We need a part that closes the front top of a prosthetic shin and holds the knee's controller. Datum: the knee axis, x to the rear, z up.

The shin is a curved cast shell, 54 mm wide inside at the top; everything goes in from above. Two M3 countersunk screws come through its front wall at z -2, 14 mm apart. Just behind, the knee's nose sweeps a radius of 34 mm, over 33 mm of width. A 10 mm stop bar crosses the shell there at x -24, z 1, with a 16 mm bumper round it; both are fitted after this part.

The board is 76 x 32 x 1.2 mm, with four holes on 42 x 25 mm, centred 1 mm below the board's middle. Its middle lies at x -33.3, z -50; it faces the rear and leans 7° off the shin. A capacitor under it needs 32 x 17 mm, 4 deep. A lid with foam gaskets closes over it, held by 2.2 mm tapping screws through the board. Leads leave at both sides and at the lower end, and one of those below has to be tied. Splash gets in from above. 300 a year.

One side follows a casting and the other is a box with posts, so the part is sintered from nylon powder. A mould for this shape wouldn't pay at 300 a year.

The upper end plugs the shell ahead of the knee. It is hollowed to a radius of 35 mm, which clears the nose by 1 mm, and takes two melted-in M3 inserts for the front screws. The faces toward the casting stay 0.3 mm off it, so the part slides in without fitting.

Below hangs a tongue that is the tray. It is 85 x 33 mm inside, with walls of up to 3 mm whose flat rim carries the gasket. Four posts lift the board 1.5 mm. Their pilots are 1.7 mm wide and blind, so no screw opens a way for water. A deeper bay makes room for the capacitor.

A small bar beyond the lower end gives the lead its tie, which is to keep a pull off the plug. On a plain bar only friction holds the tie, and a pull down the shin can slide it off the free end, 4 mm further on. So the bar has a notch in both sides for a 2.5 mm tie, 3 mm wide and 0.7 mm deep, centred 6.5 mm beyond the box. The neck between the notches is 2.6 mm wide.

CAD program (FreeCAD, mm):

```python
"""Board carrier. Closes the top of the frame ahead of the knee head; its tongue is the tray of the controller's box."""

import math
import FreeCAD as App
import Part
from FreeCAD import Vector

X, Y, Z = Vector(1, 0, 0), Vector(0, 1, 0), Vector(0, 0, 1)
SIDES = (-1, 1)  # outer, inner

PRINT_GAP = 0.3
HEAD_BOSS_HALF = 18.5
STOP_BAR = Vector(-24, 0, 1)
STOP_BAR_D = 10
FRAME = [(-30, 38, -52, 48, (3.5, 3.2), -18), (-5, 38, -51, 48, (3.5, 3.2), -18), (20, 38, -49, 48, (3.5, 3), -13), (60, 37, -43, 48, (3.3, 2.8), -2), (105, 34, -37, 47, (3, 2.8), 6), (130, 31, -32, 44, (2.8, 2.6), 6),
         (150, 28, -28, 40, (2.5, 2.5), 5), (165, 26, -26, 33, (2.3, 2.3), 3), (182, 24, -23, 24, (2, 2), 1), (200, 23, -22, 22, (2, 2), 0), (220, 23, -21.5, 21.5, (2, 2), 0)]
FRAME_WALL = 3
FRAME_FLAT = 27
FRAME_FLOOR = -178.5
RIM_LOW, RIM_HIGH = (62, -124), (11, -42)
FRAME_SIDE = [(-62, -230, 0), (62, -230, 0), (*RIM_LOW, 0), (*RIM_HIGH, 45), (19, 25, 18), (-44, 17, 14), (-62, -2, 0)]
FRAME_SCREWS = [Vector(-50.8, s * 7, -2) for s in SIDES]
BOARD = App.Placement(Vector(-33.3, 0, -50), App.Rotation(Y, 83))  # x runs down the shin
BOARD_W = 32
BOARD_R = 2
PILOT_D = 1.7
PILOT_DEPTH = 5.1
BOARD_HOLES = [(x, s * 12.5) for x in (-20, 22) for s in SIDES]
SERVO_SOCKET_Y = 10.4
BOX_ENDS = (-38.5, 46.5)
BOX_HALF = 16.5
BOX_WALL = 3
BOX_FLOOR = 2
LEAD_Z = 3
GASKET_SQUEEZED = 2.8
BOX_RIM = LEAD_Z - GASKET_SQUEEZED
TIE_X, TIE_BAR_HALF, TIE_BAR_TOP = 56, 2, 1.7  # the flexion servo's lead is tied to a bar, where the thermistor's branches off
TIE_NOTCH_W, TIE_NOTCH_DEPTH = 3, 0.7  # in both sides of the bar, so that a 2.5 mm tie can't slide off its end
STANDOFF, STANDOFF_D, NOSE_CLEAR_R, NOSE_PLUG_Z = 1.5, 5, 35, -7
RESERVE_BAY, RESERVE_BAY_DEPTH = (-16, 16, -8.5, 8.5, 2), 4  # for the supercapacitor under the board
DOWNWARD = App.Placement(Vector(0, 0, 0), App.Rotation(Y, 90))


def outline(corners):
    """The face inside a polygon with a radius at each corner."""
    bends = []
    for k, (x, y, r) in enumerate(corners):
        corner = Vector(x, y, 0)
        if not r:
            bends.append((corner, corner, corner))
            continue
        before, after = corners[k - 1], corners[(k + 1) % len(corners)]
        u = (Vector(before[0], before[1], 0) - corner).normalize()
        v = (Vector(after[0], after[1], 0) - corner).normalize()
        angle = u.getAngle(v) / 2
        reach = r / math.tan(angle)
        middle = corner + (u + v).normalize() * (r / math.sin(angle) - r)
        bends.append((corner + u * reach, middle, corner + v * reach))
    edges = []
    for k, (start, middle, end) in enumerate(bends):
        edges.append(Part.makeLine(bends[k - 1][2], start))
        if corners[k][2]:
            edges.append(Part.Arc(start, middle, end).toShape())
    return Part.Face(Part.Wire(edges))


def slab(face, half):
    """Extrudes a side view to half on both sides."""
    side = App.Placement(Vector(0, -half, 0), App.Rotation(X, 90))
    return face.transformed(side.toMatrix()).extrude(Y * (2 * half))


def block(x0, x1, y0, y1, z0, z1):
    return Part.makeBox(x1 - x0, y1 - y0, z1 - z0, Vector(x0, y0, z0))


def column(face, z0, z1):
    """Extrudes a plan view from z0 to z1."""
    return face.translated(Z * z0).extrude(Z * (z1 - z0))


def oblong(x0, x1, y0, y1, r=0):
    return outline([(x0, y0, r), (x1, y0, r), (x1, y1, r), (x0, y1, r)])


def on_board(shape):
    return shape.transformed(BOARD.toMatrix())


def spline(points, first, last):
    """The cubic spline through points at even parameters, with first and last as its end tangents."""
    n = len(points) - 1
    slopes = [first] + [Vector(0, 0, 0)] * (n - 1) + [last]
    for _ in range(40):
        for k in range(1, n):
            slopes[k] = ((points[k + 1] - points[k - 1]) * 3 - slopes[k - 1] - slopes[k + 1]) * 0.25
    poles = [points[0], points[0] + first * (1 / 3)]
    for k in range(1, n):
        poles.append(points[k] * 2 - points[k + 1] + (slopes[k] * 2 + slopes[k + 1]) * (1 / 3))
    poles += [points[n] - last * (1 / 3), points[n]]
    curve = Part.BSplineCurve()
    curve.buildFromPolesMultsKnots(poles, [4] + [1] * (n - 1) + [4], [float(k) for k in range(n + 1)], False, 3)
    return curve.toShape()


def section(x, half, z0, z1, above, below, mid):
    """The outline across x: half wide at height mid, z0 to z1 high. Fullness 2 is an ellipse, 6 nearly square."""
    edges = []
    for high, power in ((z1 - mid, above), (z0 - mid, below)):
        turns = [k * math.pi / 200 for k in range(201)]
        fine = [(half * math.copysign(abs(math.cos(t)) ** (2 / power), math.cos(t)), mid + high * round(math.sin(t), 12) ** (2 / power)) for t in turns]
        run = [0]
        for a, b in zip(fine, fine[1:]):
            run.append(run[-1] + math.dist(a, b))
        points = [Vector(x, *fine[0])]
        for k in range(1, 12):
            s = run[-1] * k / 12
            i = max(j for j in range(200) if run[j] <= s)
            share = (s - run[i]) / (run[i + 1] - run[i])
            points.append(Vector(x, *(u + (v - u) * share for u, v in zip(fine[i], fine[i + 1]))))
        points.append(Vector(x, *fine[-1]))
        tangent = Z * math.copysign(run[-1] / 12, high)
        edges.append(spline(points, tangent, tangent * -1))
    return Part.Wire(edges)


def even(rows, count=26):
    """Rows at even steps, on curves through the given ones that never overshoot."""
    steps = [math.hypot(b[0] - a[0], max(abs(v - u) for u, v in zip(a[1:4], b[1:4]))) for a, b in zip(rows, rows[1:])]
    rates = [[(v - u) / h for u, v in zip(a, b)] for a, b, h in zip(rows, rows[1:], steps)]
    slopes = [rates[0], *([2 * p * q / (p + q) if p * q > 0 else 0 for p, q in zip(a, b)] for a, b in zip(rates, rates[1:])), rates[-1]]
    for i in range(count):
        s, k = i * sum(steps) / (count - 1), 0
        while k < len(steps) - 1 and s > steps[k]:
            s, k = s - steps[k], k + 1
        t, h = s / steps[k], steps[k]
        yield [(1 + 2 * t) * (1 - t) ** 2 * a + t * (1 - t) ** 2 * h * p + t * t * (3 - 2 * t) * b + t * t * (t - 1) * h * q for a, b, p, q in zip(rows[k], rows[k + 1], slopes[k], slopes[k + 1])]


def body(rows, wall):
    """The room inside a smooth solid along x through the rows, which runs past its open ends."""
    last = len(rows) - 1

    def slope(k, i):
        a, b = rows[max(k - 1, 0)], rows[min(k + 1, last)]
        return (b[i] - a[i]) / (b[0] - a[0])

    laid = [[r[0], *(r[i] + wall * math.hypot(1, slope(k, i)) * (-1) ** i for i in (1, 2, 3)), *r[4], r[5]] for k, r in enumerate(rows)]
    laid[0][0] -= 0.5
    laid[-1][0] += 0.5
    return Part.makeLoft([section(*r) for r in even(laid)], True, False, False, 8)


def frame_room(gap=0):
    """The inside of the shin frame, flat where the bearing inserts sit."""
    room = body(FRAME, FRAME_WALL + gap).transformed(DOWNWARD.toMatrix())
    flat = FRAME_FLAT - gap
    return room.common(block(-70, 70, -flat, flat, FRAME_FLOOR, 29))


def box_plan(grow=0):
    return oblong(BOX_ENDS[0] - grow, BOX_ENDS[1] + grow, -BOX_HALF - grow, BOX_HALF + grow, BOARD_R + grow)


carrier = slab(outline(FRAME_SIDE), FRAME_FLAT)
carrier = carrier.common(block(-60, STOP_BAR.x - STOP_BAR_D / 2 - 1, -FRAME_FLAT, FRAME_FLAT, NOSE_PLUG_Z, 30))
carrier = carrier.cut(Part.makeCylinder(NOSE_CLEAR_R, 2 * HEAD_BOSS_HALF, Vector(0, -HEAD_BOSS_HALF, 0), Y))

tray = [
    block(BOX_ENDS[0] - 8, BOARD_HOLES[-1][0] + 4, -BOARD_W / 2, BOARD_W / 2, -PILOT_DEPTH - 3, -STANDOFF),
    column(box_plan(BOX_WALL), -STANDOFF - BOX_FLOOR, BOX_RIM),
]
for start, top in ((BOX_ENDS[1], BOX_RIM), (TIE_X - 4, TIE_BAR_TOP)):
    tray.append(block(start, TIE_X + 4, -SERVO_SOCKET_Y - TIE_BAR_HALF, -SERVO_SOCKET_Y + TIE_BAR_HALF, -STANDOFF - 1, top))
carrier = carrier.fuse([on_board(s) for s in tray]).removeSplitter()

hollows = []
for s in SIDES:
    y = s * TIE_BAR_HALF - SERVO_SOCKET_Y
    hollows.append(block(TIE_X - TIE_NOTCH_W / 2, TIE_X + TIE_NOTCH_W / 2, y - TIE_NOTCH_DEPTH, y + TIE_NOTCH_DEPTH, -STANDOFF - 2, TIE_BAR_TOP + 1))
hollows.append(column(box_plan(), -STANDOFF, BOX_RIM))
hollows.append(column(oblong(*RESERVE_BAY), -RESERVE_BAY_DEPTH, 0))
for hollow in hollows:
    carrier = carrier.cut(on_board(hollow))

standoffs = [Part.makeCylinder(STANDOFF_D / 2, STANDOFF + 1, Vector(x, y, 0), Z * -1) for x, y in BOARD_HOLES]
pilots = [Part.makeCylinder(PILOT_D / 2, PILOT_DEPTH, Vector(x, y, 0), Z * -1) for x, y in BOARD_HOLES]
carrier = carrier.fuse([on_board(s) for s in standoffs]).removeSplitter()
carrier = carrier.cut([on_board(p) for p in pilots])

carrier = carrier.common(frame_room(PRINT_GAP))
carrier = carrier.cut([Part.makeCylinder(2, 10, at, X) for at in FRAME_SCREWS])

result = carrier.removeSplitter()
Part.show(result)
```
